- Function: the outer of two plates by which a rover's rocker hangs on its pivot.
- Origin: the pivot axis; y up.
- Bearing 20 x 47 x 14 at the origin. The outer ring turns with the plate and must not creep. It may stand out on the inner side, where a ring of 68 mm outside slides over it and bears on this plate.
- A 38.1 mm square tube runs horizontally against the inner face, its centreline at y = −66.
- Four M6 screws join this plate to its partner 38.1 mm away. Those at (±24, −66) come from the partner's side and end here. Those at (0, −40) and (0, −92) start here.
- Radial load at the bearing: up to 1.3 kN, with shocks.
- Quantity: two a year. Dusty, wet ground.

All that this plate mates with lies in one plane, so it is laser-cut from 9.53 mm 6061-T6, then bored for the bearing and drilled.

The seat is 46.98 mm, a light press on the 47 mm ring, so the ring doesn't creep as the rocker swings. It runs through the full thickness, and the other 4.5 mm of the bearing stand out for the ring that centres on it. At 1.3 kN the seat's pressure is 1,300/(47 × 9.53) = 2.9 MPa.

The outline wraps the holes: a radius of 43 mm round the pivot leaves 19.5 mm of metal beside the bearing. Below, it narrows to 13 mm round the lowest screw.

The holes at (±24, −66) are tapped M6, because those screws end here. The two on the centreline are 6.6 mm clearance holes. No loose nuts are needed on the outside.

The part in FreeCAD (millimetres):

```python
"""Outer apex plate."""

import FreeCAD as App
import Part
from FreeCAD import Vector
from math import acos, atan2, cos, hypot, pi, sin

T10 = 9.53
CLEAR = {6: 6.6}
EDGE = 0.5  # lead-in on turned edges, seats and reamed holes
SEATS = {"6204": 46.976}  # M7
BEAM_Z = -66
APEX_R = 43
APEX_WAIST = -58
APEX_TIP_R = 13
APEX_CLAMPS, APEX_BOLTS = [(0, -40), (0, -92)], [(-24, BEAM_Z), (24, BEAM_Z)]


def belt(*circles):
    """The outline that a cord takes round circles (x, y, radius), given anticlockwise."""
    normals = [atan2(b[1] - a[1], b[0] - a[0]) - acos((a[2] - b[2]) / hypot(b[0] - a[0], b[1] - a[1])) for a, b in zip(circles, circles[1:] + circles[:1])]
    rim = lambda circle, angle: Vector(circle[0] + circle[2] * cos(angle), circle[1] + circle[2] * sin(angle), 0)
    edges = []
    for k, circle in enumerate(circles):
        start, end = normals[k - 1], normals[k]
        middle = start + (end - start) % (2 * pi) / 2
        edges.append(Part.Arc(rim(circle, start), rim(circle, middle), rim(circle, end)).toShape())
        edges.append(Part.LineSegment(rim(circle, end), rim(circles[(k + 1) % len(circles)], end)).toShape())
    return Part.Face(Part.Wire(edges))


def through(shape, d, points):
    for x, y in points:
        shape = shape.cut(Part.makeCylinder(d / 2, T10 + 2, Vector(x, y, -1)))
    return shape


def fitted(shape, d, depth):
    """A bored hole with a lead-in at the top."""
    shape = shape.cut(Part.makeCylinder(d / 2, depth + 2, Vector(0, 0, -1)))
    return shape.cut(Part.makeCone(d / 2, d / 2 + EDGE, EDGE, Vector(0, 0, depth - EDGE)))


def apex_plate(tip, clamp_d, bolt_d):
    outline = belt((0, 0, APEX_R), (8 - APEX_R, APEX_WAIST, 8), (0, tip, APEX_TIP_R), (APEX_R - 8, APEX_WAIST, 8))
    plate = outline.extrude(Vector(0, 0, T10))
    plate = fitted(plate, SEATS["6204"], T10)
    plate = through(plate, clamp_d, APEX_CLAMPS)
    return through(plate, bolt_d, APEX_BOLTS)


result = apex_plate(APEX_CLAMPS[1][1], CLEAR[6], 6)
Part.show(result)
```
